Gantry machines leave our works on a simple one-way skid: boards across, bearers lengthwise underneath. This is the bearer, used in three pairs.

- Load: 420 kg, spread over six bearers.
- Boards: seven, 89 mm wide and 38 mm thick. Their centres lie 45, 135, 655, 1,195, 1,735, 2,255 and 2,345 mm from one end.
- Each crossing gets three 5 x 80 wood screws in line along the bearer, 25 mm apart, driven from above.
- Forks 70 mm thick must pass under the boards.
- One journey by lorry, perhaps some weeks outdoors.
- 240 a year, as cheap as possible.

For one journey, sawn spruce in a stock section is the cheapest thing that carries the load. I stand a 38 x 89 mm plank on edge, which leaves 89 mm for the forks.

Each bearer takes about 690 N. If all of it sat at mid-length between supports at the ends, the moment would be 690 x 2.39 / 4 = 410 Nm. On edge the section modulus is 50,000 mm3, so the stress is about 8 MPa, which construction spruce bears. Laid flat, the same plank would see more than twice that, and the forks would not fit.

The length is 2,390 mm, so the end boards finish flush. The 80 mm screws pass the board and hold 42 mm deep. Their 21 pilot holes, 3.3 mm wide and 25 mm deep, keep the 38 mm edge from splitting.

The part in CadQuery (millimetres):

```python
"""Skid runner."""

import cadquery as cq

TIMBER_T, TIMBER_W = 38, 89
SKID_L = 2390
PILOT_D, PILOT_DEPTH = 3.3, 25
BOARD_Y = [SKID_L / 2 + y for y in (-1150, -1060, -540, 0, 540, 1060, 1150)]
SKID_SCREW_Y = (-25, 0, 25)

result = (
    cq.Workplane("XY")
    .box(TIMBER_T, SKID_L, TIMBER_W, centered=(True, False, False))
    .faces(">Z")
    .workplane(origin=(0, 0, 0))
    .pushPoints([(0, y + v) for y in BOARD_Y for v in SKID_SCREW_Y])
    .hole(PILOT_D, PILOT_DEPTH)
)
```
